Most services of a machine's base pass this panel. It fills a 590 mm opening between posts, from a rail up to a door that overlaps it from 585 mm. The posts' T-slots face it, 20 mm behind their outer faces.

Places are from the middle (right positive, seen from the front) and the rail's top, in mm:

- Pump flange, 75 across, fitted beforehand: 0, 36
- Isolator, handle 40 across, four M4 on a 48 square: −200, 521
- M25 gland: −200, 411
- M16 sockets: −130 and −80, 411
- Water fittings, 14 across flats: −220 and −170, 101; their block's M4 screws: −195, 97 and 147
- Splash hood, M4: −240 and −150, 362
- Two 120 fans blowing out, M4 on a 105 square: 40 and 170, 491
- Cable tie, M5: 235, 396
- Earth, M5: 262, 501

They weigh about 2 kg together. The panel is too large for our tumbler. 25 a year.

With so many openings at fixed places, the panel suits laser cutting: one run cuts them all in the flat sheet. I chose 1.5 mm DC01 steel, folded into a tray of 588 × 600 mm with 30 mm flanges, and powder-coated. The blank doesn't fit the tumbler, so its edges are broken 0.3 mm by hand before folding. On the inside, a spot 12 mm across is masked round the earth's hole before coating, so that the ring terminal on the pressed-in M5 stud lies on bare steel.

The pump flange is already there when the panel goes on, so its opening is 80 mm wide and leaves 2.5 mm each side. Its centre is only 35 mm above the panel's lower edge. A round hole would break through that edge, so the opening runs straight down and out through the lower flange.

Each fan blows through 24 slots of 44 × 5 mm, about 24 × 215 = 5,200 mm² of open area. The narrow slots keep fingers off the blades.

Four M5 screws through the upright flanges hold the panel in the posts' slots.

CAD program (build123d, mm):

```python
"""Rear panel. Takes most services of the base.
The origin is the middle of its outer face, 301 above the rail's top; y points up and z into the machine."""

from build123d import *

X = Vector(1, 0, 0)
Y = Vector(0, 1, 0)
Z = Vector(0, 0, 1)
SIDES = (-1, 1)
CUT = Mode.SUBTRACT
CLEAR = {3: 3.4, 4: 4.5, 5: 5.5, 6: 6.6, 8: 9, 10: 11}
CLINCH = {3: (4.2, 6.3, 1.5), 4: (5.4, 7.9, 2), 5: (6.4, 8.7, 2), 6: (8.7, 11, 4)}  # self-clinching nuts: hole, body, height
SOCKET_HOLE = 16.5
WIDTH = 670
BAR = 40
HALF = BAR / 2
FRAME_Z = 80
CROSS_L = WIDTH - 2 * BAR
SHEET = 1.5
PANEL_FLANGE = 30
PANEL_SINK = 1
PANEL_GAP = 1
CROSS_PANEL_W = CROSS_L - 2 * PANEL_GAP
REAR_PANEL = (CROSS_PANEL_W, 600, 2)
REAR_PANEL_Z = FRAME_Z + BAR + 1 + REAR_PANEL[1] / 2
FANS_AT, FAN_HOLES, ISOLATOR_AT, GLAND_AT, SOCKETS_AT = [(40, 190), (170, 190)], 105, (-200, 220), (-200, 110), [(-130, 110), (-80, 110)]  # on the rear panel
MAINS_THREAD = 25
VENT_SLOT = (44, 5)
WATER_BLOCK_AT = (-195, -200)
WATER_LINE_X = (-25, 25)
WATER_SCREW_Y = (-4, 46)
HOOD_AT = (WATER_BLOCK_AT[0], 79)
HOOD_SCREW_X = (-45, 45)
HOOD_SCREW_DROP = 18
FORELINE_Z = 156
LID_LOOP_AT = (235, 95)
REAR_PANEL_EARTH = (262, 200)


def seat(origin, axis=Z, x_dir=None):
    """The place whose z runs along axis."""
    return Location(Plane(origin=Vector(origin), x_dir=x_dir, z_dir=axis))


def square(side):
    return [(a * side / 2, b * side / 2) for a in SIDES for b in SIDES]


def about(size, middle=0):
    return middle - size / 2, middle + size / 2


def block(x, y, z, mode=Mode.ADD):
    with Locations((sum(x) / 2, sum(y) / 2, sum(z) / 2)):
        Box(*(abs(b - a) for a, b in (x, y, z)), mode=mode)


def rod(d, starts, way, length, mode=Mode.ADD):
    with Locations(*[seat(start, way) for start in starts]):
        Cylinder(d / 2, length, align=(Align.CENTER, Align.CENTER, Align.MIN), mode=mode)


def drill(d, mouths, way, depth):
    rod(d, mouths, way, depth, CUT)


def fold(line, thickness, plane, width):
    """Sheet bent along a middle line, with inside radii of one thickness."""
    points = [Vector(point) for point in line]
    ways = [(b - a).normalized() for a, b in zip(points, points[1:])]
    normals = [Z.cross(way) for way in ways]
    mitres = [normals[0], *((a + b) / (1 + a.dot(b)) for a, b in zip(normals, normals[1:])), normals[-1]]
    right, left = ([point + mitre * side * thickness / 2 for point, mitre in zip(points, mitres)] for side in SIDES)
    with BuildSketch(plane) as section:
        Polygon(*right, *left[::-1], align=None)
        for k in range(1, len(points) - 1):
            inner, outer = (left, right) if ways[k - 1].cross(ways[k]).Z > 0 else (right, left)
            fillet(section.vertices().sort_by_distance(inner[k])[0], thickness)
            fillet(section.vertices().sort_by_distance(outer[k])[0], 2 * thickness)
    extrude(section.sketch, width / 2, both=True)


def tray(width, height):
    """A sheet with its outer face on z = 0 and four flanges folded up; the corners are relieved."""
    for plane, across, along in ((Plane.XZ, width, height), (Plane.YZ, height, width)):
        edge = (across - SHEET) / 2
        fold([(-edge, PANEL_FLANGE), (-edge, SHEET / 2), (edge, SHEET / 2), (edge, PANEL_FLANGE)], SHEET, plane, along - 4 * SHEET - 1)


def panel_fixings(panel):
    """Where the upright flanges meet the posts' slots: z out of the slot, x along it."""
    width, height, rows = panel
    span = height - 120
    return [seat((side * (width / 2 + PANEL_GAP), span * (k / (rows - 1) - 0.5), HALF - PANEL_SINK), -side * X, Y) for side in SIDES for k in range(rows)]


def panel_tray(panel):
    tray(*panel[:2])
    with Locations(*panel_fixings(panel)):
        Cylinder(CLEAR[5] / 2, 4 * SHEET, mode=CUT)


def rear_panel_screws():
    """Four for each fan, four for the isolator, two for the water manifold, two for its hood."""
    return [*(Vector(centre) + Vector(corner) for centre, side in (*((fan, FAN_HOLES) for fan in FANS_AT), (ISOLATOR_AT, 48)) for corner in square(side)), *(Vector(WATER_BLOCK_AT) + y * Y for y in WATER_SCREW_Y),
            *(Vector(HOOD_AT) + Vector(x, -HOOD_SCREW_DROP) for x in HOOD_SCREW_X)]


with BuildPart() as panel:
    panel_tray(REAR_PANEL)
    drill(80, [(0, FORELINE_Z - REAR_PANEL_Z)], Z, SHEET)
    block(about(80), (-REAR_PANEL[1] / 2, FORELINE_Z - REAR_PANEL_Z), (0, PANEL_FLANGE), CUT)
    drill(42, [ISOLATOR_AT], Z, SHEET)
    drill(MAINS_THREAD + 0.5, [GLAND_AT], Z, SHEET)
    drill(SOCKET_HOLE, SOCKETS_AT, Z, SHEET)
    drill(22, [Vector(WATER_BLOCK_AT) + x * X for x in WATER_LINE_X], Z, SHEET)
    drill(CLEAR[4], rear_panel_screws(), Z, SHEET)
    drill(5, [REAR_PANEL_EARTH], Z, SHEET)
    drill(CLINCH[5][0], [LID_LOOP_AT], Z, SHEET)
    with BuildSketch():
        with Locations(FANS_AT):
            with GridLocations(VENT_SLOT[0] + 4, VENT_SLOT[1] + 2.5, 2, 12):
                SlotOverall(*VENT_SLOT)
    extrude(amount=SHEET, mode=CUT)

result = panel.part
```
